This part closes a suction chamber from above and houses the fan that empties it: 3 kPa, 4 l/s, 60,000 a year. Heights are from the posts it is screwed to; the origin is the fan's axis.

- Posts: (±39.5, ±25.5), 2.9 mm screws.
- Chamber wall: 94 x 39 mm outside, 1.8 thick, with a foam seal that needs a flat face at height 0.
- Impeller: 65.2 mm across, underside at 4.1, turning at 22,000 rpm. Its 26.4 mm eye has a lip down to 3.0, and a balancing rim round it reaches 2.9.
- Fan carrier: seats at 19.6, with a disc of 72.8 mm and a centring lip of 69.5 that enters 1.5 deep. Its 2.9 x 9.5 screws are at (±29.3, ±29.3).
- A silicone tube, 2 mm bore, takes the chamber's pressure from (41.5, -8).

Little air may leak back from the fan's outlet to its eye.

Sealing face, fan housing and screw posts come in one ABS moulding, so the inlet and the carrier's seat stay true to each other. Suction pulls with only 3 kPa x 94 x 39 mm = 11 N, and a 2 mm deck on four screws carries that. Its underside is flat for the foam.

The housing wall is 1.9 mm thick at its foot and leaves 2.1 mm round the impeller. The inlet is 23 mm wide, with a chamfered mouth. Its collar rises into the impeller's eye with about 0.7 mm all round, and overlaps the eye's lip by 0.9 mm. Air leaking back has to turn through that narrow gap.

The four tall carrier posts are tied to the housing by ribs. They are cored from both ends, with a web between, to avoid thick sections that sink. A tapered nipple, 3.4 mm at the foot and 2.9 at the tip, stretches the tube and holds it.

CAD program (CadQuery, mm):

```python
"""Chamber lid. Its underside, height 0 in the brief, lies at z = 30.4 here."""

from math import radians, tan
import cadquery as cq

WALL = 2
DRAFT = 0.75
BORE_DRAFT = 0.55
BOSS_D = 6
PILOT_D = 2.3  # for 2.9 screws
PILOT_DEPTH = 10.5
CLEAR_D = 3.3
FOAM_SQUEEZED = 1.4
CHAMBER_Z = 29
DECK = (94, 68, 8)
DECK_SCREW = (39.5, 25.5)
INLET_D = 23
FAN_WALL_R = (34.7, 36.6)
CARRIER_Z = 50
CARRIER_SCREW = 29.3
NIPPLE_AT = (41.5, -8)
NIPPLE_Z = 40
SHROUD_Z = (34.5, 36.5)


def slope(angle):
    return tan(radians(angle))


def pegs(places, d, z0, z1, draft=DRAFT):
    """Round posts, or the pins of holes: d across at z0, narrowing toward z1 (widening, if the draft is negative)."""
    h = abs(z1 - z0)
    peg = cq.Solid.makeCone(d / 2, d / 2 - h * slope(draft), h, cq.Vector(0, 0, 0), cq.Vector(0, 0, z1 - z0))
    return cq.Workplane(origin=(0, 0, z0)).pushPoints(places).eachpoint(lambda loc: peg.moved(loc), True)


def turned(profile):
    """A solid of revolution about the z axis, from (radius, height) points."""
    return cq.Workplane("XZ").polyline(profile).close().revolve(360, (0, 0), (0, 1))


def corners(x, y):
    return [(x, y), (-x, y), (-x, -y), (x, -y)]


DECK_Z = CHAMBER_Z + FOAM_SQUEEZED

top, (r0, r1) = DECK_Z + WALL, FAN_WALL_R
bosses = corners(CARRIER_SCREW, CARRIER_SCREW)
lean = (CARRIER_Z - top) * slope(0.6)

lid = (
    cq.Workplane(origin=(0, 0, DECK_Z))
    .rect(DECK[0], DECK[1])
    .extrude(WALL)
    .edges("|Z")
    .fillet(DECK[2])
    .union(cq.Workplane(origin=(0, 0, DECK_Z)).circle(r1).extrude(WALL))
    .cut(cq.Workplane(origin=(0, 0, DECK_Z)).pushPoints(corners(*DECK_SCREW)).circle(CLEAR_D / 2).extrude(WALL))
)
lid = lid.union(turned([(r0, top), (r1, top), (r1 - lean, CARRIER_Z), (r0 + lean, CARRIER_Z)]))  # fan housing

rib_h = CARRIER_Z - 1 - top
less = rib_h * slope(0.6)
rib = (
    cq.Workplane(origin=(r1 + 1, 0, top))
    .rect(4, 1.6)
    .workplane(offset=rib_h)
    .rect(4 - 2 * less, 1.6 - 2 * less)
    .loft(ruled=True)
)
for angle in (45, 135, 225, 315):
    lid = lid.union(rib.rotate((0, 0, 0), (0, 0, 1), angle))

lid = (
    lid.union(pegs(bosses, BOSS_D, CARRIER_Z, top, -DRAFT))
    .union(cq.Workplane(origin=(0, 0, top)).circle(INLET_D / 2 + 1).extrude(SHROUD_Z[0] - 0.2 - top))
    .union(pegs([NIPPLE_AT], 3.4, top, NIPPLE_Z, 2))
)

# A tall post is cored from both ends: the screw's pilot, an airtight web, and a wider hole from below.
lid = (
    lid.cut(pegs(bosses, PILOT_D, CARRIER_Z, CARRIER_Z - PILOT_DEPTH, BORE_DRAFT))
    .cut(pegs(bosses, 3, CARRIER_Z - PILOT_DEPTH - 1.5, DECK_Z, -DRAFT))
    .cut(pegs([NIPPLE_AT], 1.4, DECK_Z, NIPPLE_Z, BORE_DRAFT))
)
lid = lid.cut(
    turned([(0, DECK_Z), (INLET_D / 2 + 1.2, DECK_Z), (INLET_D / 2, DECK_Z + 1.2), (INLET_D / 2, SHROUD_Z[0]), (0, SHROUD_Z[0])])
)  # inlet

result = lid
```
